This is the stiff base of a padded chair seat, 20,000 a year. Datum: the middle of the board, over the centre of its four fixings; x across, y to the rear.

1. Four M6 screws come up from below at x = ±164, y = ±80. Each stands on a plate tilted 6° up toward the sides. Their nuts have 7.5 mm barrels and are pressed in from above.
2. The finished seat is at least 420 mm wide and 370 mm deep, hollowed across, with a front edge that falls away under the thighs.
3. Foam is glued on top. Cloth is stapled underneath near the edge, with 5 mm of staple leg in the board.
4. It carries 1,100 N, also at 75 mm in front of the front screws.
5. The shop's press curves a sheet in one direction only. Its router holds work by vacuum on level faces.

Beech plywood holds staples and pressed-in nuts, and the shop can form it. The seat needs two curves and the press gives one, so I split the work. The veneers are glued over the front roll, which turns down 27° over 115 mm, as a blank 27 mm thick. The router then cuts the dish: a gentle bend in the middle and flat sides at 6°, square to the screws.

The board is left 8 mm thick. With 1,100 N at 75 mm ahead of the screws, 83 Nm over about 4,650 mm³ is 18 MPa averaged across the width, where beech plywood breaks at 60 or more.

Along each side the top keeps a level strip of the blank's face, about 23 mm wide at most, for the vacuum table. The board thins there to between 5 and 6 mm, still enough for the staples. The four 7.5 mm holes stand square to the dished surface.

The model, in FreeCAD:

```python
"""Seat board."""

import FreeCAD as App
import Part
from FreeCAD import Vector
from math import atan2, cos, degrees, radians, sin, tan

OVAL_H = 15
FOOT_Y = 213
HOOP_Y = 101
HOOP_H = 492
CROSS_D = 18
CROSS_HALF = 261
CROSS_Z = 436
CRANK_IN = 32
DISH = 6
TAB_REACH = 17
RAKE = degrees(atan2(FOOT_Y - HOOP_Y, HOOP_H))
CROSS_Y = FOOT_Y - CROSS_Z * tan(radians(RAKE)) - (OVAL_H + CROSS_D) / 2 / cos(radians(RAKE))
SEAT_PLY = 8
SEAT_CORNERS = [(0, -258, 1500), (215, -254, 78), (228, -100, 900), (223, 128, 92), (0, 156, 900)]
SEAT_SIDE = [(2 * CRANK_IN, DISH), (200, 0)]
SEAT_FRONT = [(115, 0), (115, -27), (75, 0)]
SEAT_REAR = 190
SEAT_BLANK = (-5, 22)  # the seat board is dished from a deeper blank, and keeps two level rims of its face
SEAT_SCREW_U = 165
NUT_D = 7.5


def trace(folds, s, h):
    """Where a bent sheet carries the point s along it and h above it."""
    spot, way = 0j, 1
    for length, angle in folds:
        run = min(s, length)
        bend = radians(angle) * run / length
        turn = complex(cos(bend), sin(bend))
        spot += way * ((turn - 1) * length / radians(angle) / 1j if angle else run)
        way, s = way * turn, s - run
    spot += way * complex(s, h)
    return spot.real, spot.imag


def front(s, h):
    y, z = trace(SEAT_FRONT, s, h)
    return -y, z


def layer(low, high):
    """The section, from rear to front, of what lies between two heights over the seat's form."""
    flat, curve, lip = (length for length, _ in SEAT_FRONT)
    middle, bend_end, end = flat + curve / 2, flat + curve, flat + curve + lip

    def at(s, h):
        return Vector(0, *front(s, h))

    rear = Part.makePolygon(
        [at(flat, low), Vector(0, SEAT_REAR, low), Vector(0, SEAT_REAR, high), at(flat, high)]
    )
    top = Part.Arc(at(flat, high), at(middle, high), at(bend_end, high)).toShape()
    tip = Part.makePolygon([at(bend_end, high), at(end, high), at(end, low), at(bend_end, low)])
    bottom = Part.Arc(at(bend_end, low), at(middle, low), at(flat, low)).toShape()
    return Part.Face(Part.Wire([*rear.Edges, top, *tip.Edges, bottom]))


def both_sides(corners):
    return corners + [(-u, v, r) for u, v, r in corners[-2:0:-1]]


def shape(corners):
    """An outline with rounded corners (x, y, radius), listed anticlockwise."""
    spots = [Vector(x, y, 0) for x, y, _ in corners]
    arcs = []
    for k, spot in enumerate(spots):
        radius = corners[k][2]
        a = (spots[k - 1] - spot).normalize()
        b = (spots[(k + 1) % len(spots)] - spot).normalize()
        half_turn = (a * -1).getAngle(b) / 2
        start = spot + a * (radius * tan(half_turn))
        middle = spot + (a + b).normalize() * (radius / cos(half_turn) - radius)
        end = spot + b * (radius * tan(half_turn))
        arcs.append((start, middle, end))
    edges = []
    for k, arc in enumerate(arcs):
        following = arcs[(k + 1) % len(arcs)]
        edges.append(Part.Arc(*arc).toShape())
        edges.append(Part.LineSegment(arc[2], following[0]).toShape())
    return Part.Face(Part.Wire(edges))


def plan():
    """The outline of the seat board, seen from above."""
    corners = []
    for u, v, r in SEAT_CORNERS:
        y, h = (v, SEAT_PLY / 2) if v > 0 else front(-v, SEAT_PLY / 2)
        x, _ = trace(SEAT_SIDE, u, h)
        corners.append((x if u else 0, y, r))
    return shape(both_sides(corners))


def board():
    """Curved plywood, routed to its outline."""
    (dish_length, _), (wing_length, _) = SEAT_SIDE
    dish_r = dish_length / radians(DISH)
    centre, axis = Vector(0, 0, dish_r), Vector(0, -1, 0)
    section = layer(-SEAT_PLY / 2, SEAT_PLY / 2)
    dish = section.rotated(centre, axis, -DISH).revolve(centre, axis, 2 * DISH)
    holes = [
        Part.makeCylinder(
            NUT_D / 2,
            2 * SEAT_PLY,
            Vector(SEAT_SCREW_U - dish_length, t * (CROSS_Y - TAB_REACH), -SEAT_PLY),
        )
        for t in (1, -1)
    ]
    wing = section.extrude(Vector(wing_length, 0, 0)).cut(holes)
    other_wing = wing.mirror(Vector(0, 0, 0), Vector(1, 0, 0))
    sheet = dish.fuse([wing.rotated(centre, axis, DISH), other_wing.rotated(centre, axis, -DISH)])
    return sheet.common(plan().translated(Vector(0, 0, -100)).extrude(Vector(0, 0, 200)))


blank = layer(*SEAT_BLANK).translated(Vector(-CROSS_HALF, 0, 0)).extrude(Vector(2 * CROSS_HALF, 0, 0))
result = board().common(blank)
Part.show(result)
```
